With the door of a solar combiner box open, a 12 mm test finger must not touch the negative busbar, which is live at up to 500 V whenever the sun shines. This part closes the bar in.

Datum: top face of the bar's insulating support, at the bar's middle.

- Support top about 86 × 26 mm. The bar, 81 × 10, stands 14 mm above it and must be held down.
- Two M5 screws at x ±52 fix cover and support.
- Eight wires at x ±5, ±15, ±25 and ±35, their axes 4.5 mm up, each up to 7 mm across. Those at x −15 and 15 enter from −y, the others from +y.
- Above each wire end is an M5 grub screw, turned from above with a 2.5 mm key.
- Some wires are already clamped when the cover goes on.
- Must not feed a flame. 3,000 a year.

The shape, with its many small openings, and the need for insulation point to injection moulding, in flame-retardant PBT with 30% glass.

Each wire gets a tunnel 7.8 mm wide that ends about 7.5 mm from the bar, too narrow for the finger. The wall opposite is closed and stops the wire. The tunnels are open below, so the cover drops over wires that are already clamped, and the mould opens straight up and down without slides. Their outsides have 3 degrees of draft, the rest mostly 1.

The roof lies 14 mm up and bears on the bar, so the two fixing screws hold the bar down as well. Over each grub screw a well rises 6 mm above the 2 mm roof. Its bore narrows to 5.5 mm, which passes the key but no finger.

The ears for the M5 screws are 2 mm thick, like the roof, to keep the walls even.

The part in build123d (millimetres):

```python
"""Busbar cover. The negative bar's: six wires enter from +y, two from -y."""

from build123d import *

M5_HOLE = 5.5
DRAFT = 1
BAR_W = 10
BAR_H = 15
WAYS = 8
WAY_PITCH = 10
WAY_Z = 5.5
GATE_W = 7.8
PLUS_LINK_WAYS, MINUS_LINK_WAYS = (3, 4), (2, 5)  # only the second pair counts here: the ways, from 0 at -x, whose wires enter from -y
FUSE_WAYS, LOOM_WAYS = ([k for k in range(WAYS) if k not in links] for links in (PLUS_LINK_WAYS, MINUS_LINK_WAYS))
BAR_L = WAYS * WAY_PITCH + 1
SUPPORT_L = BAR_L + 5
SUPPORT_W = 26
SUPPORT_FIX = 104
SUPPORT_EAR = 10.5
PLASTIC_WALL = 2
WELL_H = 6
COVER_W, BAR_SEAT, TUNNEL_WALL, SHUT_OFF = 15.5, 1, 1.5, 3
UP = (Align.CENTER, Align.CENTER, Align.MIN)


def ways(count):
    return [(k - (count - 1) / 2) * WAY_PITCH for k in range(count)]


def gates(upper):
    """Place and side at which each wire enters; the wall opposite is shut, and stops the wire."""
    return [(x, 1 if k in upper else -1) for k, x in enumerate(ways(WAYS))]


def cover_outside(upper=()):
    top = BAR_H - BAR_SEAT + PLASTIC_WALL
    with BuildPart() as cover:
        with BuildSketch():
            RectangleRounded(SUPPORT_L, COVER_W, 2)
        extrude(amount=top, taper=DRAFT)
        fillet(cover.edges().group_by(Axis.Z)[-1], 1)
        with BuildSketch():
            SlotCenterToCenter(SUPPORT_FIX, SUPPORT_EAR)
        extrude(amount=PLASTIC_WALL, taper=DRAFT)
        with BuildSketch():  # tunnels keep fingers off the bar
            with Locations(*[(x, side * (SUPPORT_W + BAR_W) / 4) for x, side in gates(upper)]):
                Rectangle(GATE_W + 2 * TUNNEL_WALL, (SUPPORT_W - BAR_W) / 2 - 0.5)
        extrude(amount=WAY_Z - BAR_SEAT + GATE_W / 2 + TUNNEL_WALL, taper=SHUT_OFF)
        with Locations(*[(x, 0, top) for x in ways(WAYS)]):  # wells keep them off the screws
            Cone(4.4, 4.2, WELL_H, align=UP)
    return cover.part


upper = LOOM_WAYS

roof = BAR_H - BAR_SEAT  # it bears on the bar
with BuildPart() as room:
    with BuildSketch():
        Rectangle(BAR_L + 1.6, BAR_W + 1.6)
    extrude(amount=roof, taper=DRAFT)
    fillet(room.edges().filter_by_position(Axis.Z, 1, 2 * BAR_H), 0.5)
with BuildPart() as cover:
    add(cover_outside(upper))
    add(room.part, mode=Mode.SUBTRACT)
    with Locations(*[(x, 0, roof) for x in ways(WAYS)]):
        Cone(M5_HOLE / 2 + 0.15, M5_HOLE / 2, PLASTIC_WALL + WELL_H, align=UP, mode=Mode.SUBTRACT)
    for x, side in gates(upper):
        with BuildSketch(Plane.XZ) as mouth:
            with Locations((x, 0)):
                Trapezoid(GATE_W, WAY_Z - BAR_SEAT + GATE_W / 2, 90 - 2 * DRAFT, align=(Align.CENTER, Align.MIN))
            fillet(mouth.vertices().group_by(Axis.Y)[-1], 3)
        extrude(amount=-side * SUPPORT_W, mode=Mode.SUBTRACT)
    with GridLocations(SUPPORT_FIX, 0, 2, 1):
        Hole(M5_HOLE / 2)

result = cover.part
```
